- The part that is stopped in a holding brake on a robot joint's motor shaft. A pin drops in beside it and stops it. Three joints, so 3 a year.
- It turns on a shaft of 21.97 mm with two flats and is squeezed with 500 N between two bronze washers of 35 mm, which turn with the shaft.
- It must slip between them at 2.2 N m.
- Pin: 5 mm thick, moving radially. Its tip stands 24 mm from the axis when lifted and 19 mm when dropped.
- The pin's axis lies 0.75 mm behind the front washer's rubbing face.
- A 100 to 1 gear follows; the joint may sag by 1 degree at most before the brake holds.
- Low inertia is wanted. Dry, inside a closed housing.

The wheel is a flat star, laser cut from hard spring steel strip 1.5 mm thick. That puts its middle on the pin's axis and keeps it light. Tumbling takes the burr off the faces that rub on bronze.

The body is 36 mm across, so it covers the washers and stays 1 mm inside the dropped pin. The teeth reach 46 mm. Their corners clear the lifted pin by 0.6 mm, and the dropped pin covers 4 mm of a tooth.

Four teeth, 6 mm wide at the dropped pin's tip, leave the pin a free angle of about 60 degrees. The pin finds a gap easily. Behind the gear the joint sags up to 0.6 degrees, or 0.9 if the pin first lands on a tooth.

The teeth widen outward, from 6 mm at 19 mm from the axis to 8.4 mm at their tips. So a flank bears square on the dropped pin's side and doesn't push it out. A tooth 6 mm wide along its whole length would meet the pin 16.5 degrees askew and push it outward with about 33 N at 2.2 N m, so that only friction would keep the pin in and the arm up. At 2.2 N m a tooth takes 116 N if it bears at the pin's tip, or 95 N if it bears at its own corner; even there that bends its root with less than 90 MPa, which is little for spring steel. The roots have 0.8 mm fillets, which end 0.3 mm short of the dropped pin's tip. The bore is 22.2 mm, so that the wheel turns freely on the shaft when it slips.

CAD program (FreeCAD, mm):

```python
"""Large brake wheel."""

import math
import FreeCAD as App
import Part
from FreeCAD import Vector

CLUTCH_SEAT = 22
BRAKE_OD = 46
BRAKE_ROOT = 36
BRAKE_T = 1.5
BRAKE_TOOTH = 6
BRAKE_TOOTH_TIP = 8.4
BRAKE_TEETH = 4
BRAKE_PLAY = 0.2

# A tooth widens from the dropped pin's tip to its own, so that its flank bears square on the pin's side; its flanks would meet at the apex
dropped, tip = BRAKE_ROOT / 2 + 1, BRAKE_OD / 2
apex = dropped - BRAKE_TOOTH * (tip - dropped) / (BRAKE_TOOTH_TIP - BRAKE_TOOTH)

profile = Part.makePolygon([
    Vector(apex, 0, 0),
    Vector(tip, -BRAKE_TOOTH_TIP / 2, 0),
    Vector(tip, BRAKE_TOOTH_TIP / 2, 0),
    Vector(apex, 0, 0),
])
tooth = Part.Face(profile).extrude(Vector(0, 0, BRAKE_T))
teeth = [tooth.rotated(Vector(0, 0, 0), Vector(0, 0, 1), i * 360 / BRAKE_TEETH) for i in range(BRAKE_TEETH)]

star = Part.makeCylinder(BRAKE_ROOT / 2, BRAKE_T).multiFuse(teeth).removeSplitter()
roots = [
    e for e in star.Edges
    if abs(e.CenterOfMass.z - BRAKE_T / 2) < 1e-4
    and math.hypot(e.CenterOfMass.x, e.CenterOfMass.y) < BRAKE_ROOT / 2 + 0.1
]
star = star.makeFillet(0.8, roots)  # ends short of the dropped pin
wheel = star.cut(Part.makeCylinder((CLUTCH_SEAT + BRAKE_PLAY) / 2, BRAKE_T))

result = wheel
Part.show(result)
```
